Please design the hollow post between a truck's steered drive unit and the hinge foot of its tiller. Datum: lower end on the axis, z up, front toward −y.

- Below: a steel flange with a 63.5 mm bore, top face at z = 0.
- Above: the hinge foot, whose 76.4 mm socket covers z = 120 to 160. Its two 9 mm cross holes lie on the x axis at z = 134.
- Inside: a gas spring 18 mm thick. Its lower eye, bored for an 8 mm pin along x, sits at z = 103.4. The eye must be reachable by hand tools to set it on its pin.
- Leads: one bundle comes up from below and leaves forward at z = 41; another enters from the front at z = 71 and goes up. Both pass through bushes for 25 mm holes.

A hand pulls with 200 N at 730 mm above the lower end, and the gas spring pushes with 600 N. Indoors; 400 a year.

A post that carries leads and a spring inside wants to be a tube. I saw it from S355 tube, 76.2 mm outside with a 6.35 mm wall and 160 mm long. It slides into the foot's socket with 0.2 mm on diameter, and its bore matches the flange, to which it can be welded.

Two 25 mm windows in front take the lead bushes, with 5 mm of wall between them. A third, at the back at z = 103.4, opens onto the gas spring's eye. The 8 mm pin hole runs through both walls at that height and is reamed, so the pin holds by its fit. At z = 134 each side has an M8 thread through the full 6.35 mm wall.

The lower window is the weak section. The hand's pull bends it with 200 × 0.69 = 138 N m, which is about 9 MPa nominal. The wall is set by threads and pin seats rather than by bending.

The model, in build123d:

```python
"""Column. The leads leave by two windows in front; through the one behind, the gas spring's eye is set on its pin."""

import math
from build123d import *

cos = lambda degrees: math.cos(math.radians(degrees))
asin = lambda ratio: math.degrees(math.asin(ratio))
X, Y, Z = Vector(1, 0, 0), Vector(0, 1, 0), Vector(0, 0, 1)
SIDES = (-1, 1)
T6 = 6.35
CASE_TOP = 338
RING_W = 20
RING_STEP = 3
SLEW_H = 22
SLEW_Z = CASE_TOP + RING_W + RING_STEP
COLUMN_D, COLUMN_FLANGE_T, COLUMN_WINDOWS = 76.2, 12, (436, 466)
COLUMN_Z = SLEW_Z + SLEW_H + COLUMN_FLANGE_T
FOOT_Z = 515
FOOT_SOCKET = 40
HINGE = (-8, 687)
STRUT_TOP = (HINGE[0] - 16, HINGE[1] + 13)
STRUT_FITTED = 203
STRUT_ANGLE = asin(-STRUT_TOP[0] / STRUT_FITTED)
STRUT_FOOT = (0, STRUT_TOP[1] - STRUT_FITTED * cos(STRUT_ANGLE))


def at(point, way=Z, x_dir=None):
    """A place whose z axis points along way."""
    return Plane(point, x_dir=x_dir, z_dir=way).location


def rod(point, way, d, length, mode=Mode.ADD):
    with Locations(at(point, way)):
        Cylinder(d / 2, length, align=(Align.CENTER, Align.CENTER, Align.MIN), mode=mode)


def hole(point, way, d, depth):
    rod(point, way, d, depth, Mode.SUBTRACT)


COLUMN_L, FOOT_SCREW_Z = FOOT_Z + FOOT_SOCKET - COLUMN_Z, FOOT_Z + 14

with BuildPart() as column:
    rod((0, 0, 0), Z, COLUMN_D, COLUMN_L)
    hole((0, 0, 0), Z, COLUMN_D - 2 * T6, COLUMN_L)
    for z in COLUMN_WINDOWS:
        hole((0, -COLUMN_D / 2, z - COLUMN_Z), Y, 25, 15)
    hole((0, COLUMN_D / 2, STRUT_FOOT[1] - COLUMN_Z), -Y, 25, 15)
    hole((-COLUMN_D / 2, STRUT_FOOT[0], STRUT_FOOT[1] - COLUMN_Z), X, 8, COLUMN_D)
    for s in SIDES:
        hole((s * COLUMN_D / 2, 0, FOOT_SCREW_Z - COLUMN_Z), -s * X, 8, 9)

result = column.part
```
